- Closes the top of an air nailer's body and guides its main valve. 8,000 a year.
- Datum: centre of the underside, z up.
- The body's opening is about 5,800 mm² at 8.3 bar. Four M5 × 20 screws at x ±29.6, y ±33.
- Valve head: 65.8 mm, with O-ring, z -1.5 to 6.5 at rest. Hollow stem: 25.8 mm, with O-ring, up to z 21.5. The valve rises 4.6 mm; a 42 mm rubber cushion on the head, top at z 9.5, then meets the cap.
- Valve spring: 54.2 mm outside, on the head, 23 mm long when fitted.
- Exhaust seal: 29 × 3 mm, its back at z 28.5, held by a central M6 screw.
- Used air leaves the stem for a turning deflector, 61.2 mm across its ribs, seated at z 32.8.
- Control air arrives at x 46 and must reach the room above the valve head.

Pressure lifts the cap with 5,800 mm² × 0.83 MPa = 4.8 kN, so it needs a stiff shell with a flat joint. I die cast it in A380 and machine the underside and seats. The two valve bores, 66 and 26 mm, are cut on one axis, because the valve's head and stem slide in both at once. Each has a cast lead-in for its O-ring.

The screws sit in four open wells on a 6 mm flange, within reach of a straight key. Above the stem a 30.6 mm recess holds the exhaust seal and opens the bore to a ring-shaped gallery. The gallery runs up to the deflector's seat, and four webs across it carry the centre. Control air takes a 4.5 mm hole drilled at a slant from the joint into the spring room. Cored pockets thin the front and flanks, and the outside is powder coated.

The model, in FreeCAD:

```python
"""Cap. Z is the drive axis, and the underside, the brief's zero, lies at z = 257.5."""

import FreeCAD as App
import Part
from FreeCAD import Vector
from math import atan2, copysign, cos, degrees, pi, radians, remainder, sin, tan

SIDES = (-1, 1)
DECK, GASKET, CAP_SEAT, PLATFORM = 257, 0.5, 263.5, 290.3
CAP_BASE = DECK + GASKET
STOCK = 0.5  # on machined faces of die castings
CAP_SCREWS = [(sx * 29.6, sy * 33) for sx in SIDES for sy in SIDES]
VALVE_OD = 66
STEM_OD = 26
VALVE_BORE_END, VALVE_STOP, GALLERY_FLOOR, CHAMBER_ROOF, SPRING_ROOF, SEAL_ROOF, SEAL_RECESS = 269.5, 271.3, 280.8, 283, 287, 286, 30.6
CAP_PILOT_D = 4.5
CAP_PILOT, PILOT_WELL = ((46.6, 0, CAP_BASE), (30.5, 0, 274.5)), [(x, y, 2.5) for x, y in ((43.4, -9), (49.8, -9), (49.8, 9), (43.4, 9))]
COLLAR = [(195, -49, 41, 43, 2.3, 2.9), (232, -52.6, 42.8, 44.2, 2.4, 3.15), (DECK + STOCK, -53.7, 43.4, 44.6, 2.4, 3.2)]
CAP_DOME = (41.6, 42.8, 2.4, 3.2)
CAP_ROWS = [(CAP_SEAT - 1, 0, 0, 0), (268, 0.4, 0.15, -0.03), (273.5, 0.8, 0.3, -0.06), (279, 1.2, 0.45, -0.09), (283.5, 1.6, 0.6, -0.116), (286.6, 1.8, 1.2, -0.116), (289.2, 1.8, 3.2, -0.116), (290.45, 1.8, 6.8, -0.116)]

ORIGIN, Z_AXIS = Vector(0, 0, 0), Vector(0, 0, 1)


def corners(points, inset=0):
    """Centre, turn, start, middle and end of each corner (u, v), counterclockwise; a third number rounds that corner."""
    clockwise = sum((b[0] - a[0]) * (b[1] + a[1]) for a, b in zip(points, points[1:] + points[:1])) > 0
    if clockwise:
        points = points[::-1]

    def outward(at, way, distance):
        return at[0] + distance * sin(way), at[1] - distance * cos(way)

    found = []
    for a, b, c in zip(points[-1:] + points[:-1], points, points[1:] + points[:1]):
        way = atan2(b[1] - a[1], b[0] - a[0])
        turn = remainder(atan2(c[1] - b[1], c[0] - b[0]) - way, 2 * pi)
        if len(b) > 2:
            radius = copysign(b[2], turn)
            centre = outward(b, way + turn / 2, -radius / cos(turn / 2))
            found.append((centre, turn, *[outward(centre, way + turn * k, radius - inset) for k in (0, 0.5, 1)]))
        else:
            tip = outward(b, way + turn / 2, -inset / cos(turn / 2))
            found.append((b[:2], 0, tip, tip, tip))
    return found


def outline(found, place):
    """A closed wire through the corners, where place(u, v) gives the point in space."""
    edges = []
    last = found[-1][-1]
    for _, turn, start, middle, end in found:
        edges.append(Part.LineSegment(place(*last), place(*start)).toShape())
        if turn:
            edges.append(Part.Arc(place(*start), place(*middle), place(*end)).toShape())
        last = end
    return Part.Wire(edges)


def plan(points, z0, z1, taper):
    """A plan outline (x, y), true at z0 and narrowing by the draft."""
    low, high = corners(points), corners(points, abs(z1 - z0) * tan(radians(taper)))
    faces = [Part.Face(outline(found, lambda x, y: Vector(x, y, z))) for z, found in ((z0, low), (z1, high))]
    for i, (centre, turn, start, _, _) in enumerate(low):
        foot, head = Vector(*start, z0), Vector(*high[i][2], z1)
        last_foot, last_head = Vector(*low[i - 1][4], z0), Vector(*high[i - 1][4], z1)
        faces.append(Part.Face(Part.makePolygon([last_foot, foot, head, last_head, last_foot])))
        if turn:
            # Rounded corners become cones
            side = Part.LineSegment(foot, head).toShape()
            faces.append(side.revolve(Vector(*centre, z0), Vector(0, 0, copysign(1, turn)), degrees(abs(turn))))
    skin = Part.makeCompound(faces)
    skin.sewShape()
    return Part.makeSolid(skin)


def turned(profile):
    """A profile (radius, z) revolved about Z."""
    return Part.Face(outline(corners(profile), lambda r, z: Vector(r, 0, z))).revolve(ORIGIN, Z_AXIS, 360)


def rod(start, end, d, d_end=None):
    start = Vector(*start)
    way = Vector(*end) - start
    return Part.makeCone(d / 2, d_end / 2, way.Length, start, way) if d_end else Part.makeCylinder(d / 2, way.Length, start, way)


def upright(at, z0, z1, d, d_end=None):
    """A round along Z at (x, y)."""
    return rod((*at, z0), (*at, z1), d, d_end)


def spline(points, first_way, last_way):
    """A cubic through seven points, one unit of parameter apart, with the given derivatives at its ends."""
    second, second_last = points[0] + first_way / 3, points[-1] - last_way / 3
    weights = [3.5, 4, 4, 4, 3.5]
    sums = [p * 6 for p in points[1:-1]]
    sums[0] = sums[0] - second * 1.5
    sums[-1] = sums[-1] - second_last * 1.5
    for i in range(1, 5):
        sums[i] = sums[i] - sums[i - 1] * (1 / weights[i - 1])
        weights[i] -= 1 / weights[i - 1]
    poles = [sums[4] * (1 / weights[4])]
    for i in (3, 2, 1, 0):
        poles = [(sums[i] - poles[0]) * (1 / weights[i]), *poles]
    curve = Part.BSplineCurve()
    curve.buildFromPolesMultsKnots(
        [points[0], second, *poles, second_last, points[-1]],
        [4, 1, 1, 1, 1, 1, 4],
        [0.0, 1.0, 2.0, 3.0, 4.0, 5.0, 6.0],
        False,
        3,
    )
    return curve.toShape()


def section(row, grow=0, lean=0):
    """A smooth oval round the drive axis."""
    at, low, high, half, *fullness = row
    points = []
    for step in range(24):
        c, s = -sin(radians(15 * step)), cos(radians(15 * step))
        n = fullness[c > 0]
        r = (abs(c) ** n + abs(s) ** n) ** (-1 / n)
        x, y = r * c * (grow + (high if c > 0 else -low)), r * s * (half + grow)
        points.append(Vector(x, y, at + lean * x))
    ways = [(points[(i + 1) % 24] - points[i - 1]) * 0.5 for i in range(24)]
    return Part.Wire([
        spline([points[i % 24] for i in range(a, a + 7)], ways[a], ways[(a + 6) % 24])
        for a in (2, 8, 14, 20)
    ])


def cap_outside():
    above = Part.makeBox(100, 100, 50, Vector(-50, -50, 0))
    above.Placement = App.Placement(Vector(30.6, 0, 286.6), App.Rotation(Z_AXIS, Vector(0.2, 0, 1)))
    lobe = plan([(25, -13.3), (53, -13.3, 7), (53, 13.3, 7), (25, 13.3)], CAP_BASE, 295, 2.5).cut(above)
    top_face = max(lobe.Faces, key=lambda face: face.CenterOfMass.z)
    # All round the top but for its inner edge
    lobe = lobe.makeFillet(5.5, sorted(top_face.Edges, key=lambda edge: edge.CenterOfMass.x)[1:])
    rim = COLLAR[-1][1:]
    shape = Part.makeLoft([section((z, -51.9 + back, *CAP_DOME), grow=-inset, lean=lean) for z, back, inset, lean in CAP_ROWS], True, False, False, 8)
    # Wells for the four screws
    for x, y in CAP_SCREWS:
        sx, sy = x / abs(x), y / abs(y)
        shape = shape.cut(plan([(sx * 22.8, sy * 26.2, 6.5), (sx * 70, sy * 26.2), (sx * 70, sy * 70), (sx * 22.8, sy * 70)], 302, CAP_SEAT - 2, 1.2))
    shape = shape.fuse(lobe)
    # Flange
    shape = shape.fuse(Part.makeLoft([section((z, *rim), grow=g) for z, g in ((CAP_BASE - STOCK, 0), (CAP_SEAT - 2.3, -0.15), (CAP_SEAT, -1.2))], True, True))
    shape = shape.fuse(plan([(30, -14), (54.2, -14, 3), (54.2, 14, 3), (30, 14)], CAP_BASE - STOCK, CAP_SEAT - 1, 2))
    # Two ribs on each flank
    for x, top in ((-14.4, 290.4), (16.2, 286.8)):
        rib = plan([(x - 5.6, 36), (x - 5.6, 41), (x - 1.8, 45.9), (x + 1.8, 45.9), (x + 5.6, 41), (x + 5.6, 36)], CAP_BASE - STOCK, 295, 1)
        side = [(30, 250), (30, top), (39.5, top), (46, top - 5.5), (46, 250), (30, 250)]
        rib = rib.common(Part.Face(Part.makePolygon([Vector(x - 7, y, z) for y, z in side])).extrude(Vector(14, 0, 0)))
        shape = shape.fuse(rib).fuse(rib.mirror(ORIGIN, Vector(0, 1, 0)))
    # The platform's seam is turned to the rear, where the dome buries it
    shape = shape.fuse(upright((0, 0), 280, PLATFORM, 61.6, 61).rotated(ORIGIN, Z_AXIS, 180))
    shape = shape.cut(upright((0, 0), PLATFORM, 302, 62.4, 63.6))
    # Exhaust gallery, its seam within a web
    gallery = turned([(16.2, 276), (19.5, 276), (20.2, PLATFORM), (14.3, PLATFORM), (14.7, GALLERY_FLOOR), (16, GALLERY_FLOOR)]).rotated(ORIGIN, Z_AXIS, 45)
    web = plan([(-25, -3.8), (25, -3.8), (25, 3.8), (-25, 3.8)], 275, 291, 2)
    for a in (45, 135):
        gallery = gallery.cut(web.rotated(ORIGIN, Z_AXIS, a))
    return shape.cut(gallery)


def cap_core():
    # The valve chamber as cast, with a lead-in to each bore, and pockets that thin the walls
    r, stem, base = VALVE_OD / 2, STEM_OD / 2, CAP_BASE - STOCK
    core = turned([(0, base), (r + 0.65, base), (r - 0.25, base + 2.5), (r - 0.48, VALVE_BORE_END), (r - 0.95, CHAMBER_ROOF, 1.5), (28.1, CHAMBER_ROOF, 1), (27.8, SPRING_ROOF, 0.8), (23.3, SPRING_ROOF, 0.8),
                   (22.9, VALVE_STOP, 2), (stem + 0.5, VALVE_STOP), (stem - 0.26, VALVE_STOP + 2), (stem - 0.48, SEAL_ROOF), (3.3, SEAL_ROOF), (3.2, PLATFORM), (0, PLATFORM)])
    pockets = [
        plan([(-28.4, 22.4, 1.5), (-36, 9, 20), (-36, -9, 20), (-28.4, -22.4, 1.5), (-41.5, -21.5, 2), (-47.5, -8, 10), (-47.5, 8, 10), (-41.5, 21.5, 2)], base, 287, 2.5),
        plan(PILOT_WELL, base, 279, 1.5),
    ]
    flank, rear = [(3, 35.3), (11, 33.7), (20.3, 29.6), (20.3, 37.6), (11, 39.4), (3, 39.9)], [(35.7, 4.1), (40.2, 4.1), (40, 9), (37.7, 13), (35.8, 23), (28, 23), (33.8, 12.5)]
    for pocket, sx, top in ((flank, -1, 283.6), (flank, 1, 282.5), (rear, 1, 279.3)):
        for sy in SIDES:
            pockets.append(plan([(sx * x, sy * y, 1) for x, y in pocket], base, top, 1.2))
    for at in CAP_SCREWS:
        pockets.append(upright(at, base, CAP_SEAT, 5.8, 5.5))
    return core.multiFuse(pockets)


start, end = Vector(*CAP_PILOT[0]), Vector(*CAP_PILOT[1])
cap = (
    cap_outside()
    .cut(cap_core())
    .cut(Part.makeBox(120, 100, CAP_BASE - 250, Vector(-60, -50, 250)))
    .cut(upright((0, 0), CAP_BASE, VALVE_BORE_END, VALVE_OD))
    .cut(upright((0, 0), VALVE_BORE_END, SEAL_ROOF, STEM_OD))
    .cut(upright((0, 0), GALLERY_FLOOR, SEAL_ROOF, SEAL_RECESS))  # takes the exhaust seal, and opens the stem's bore to the gallery
    .cut(rod(start + (start - end) * 0.2, end, CAP_PILOT_D))
    .removeSplitter()
)

result = cap
Part.show(result)
```
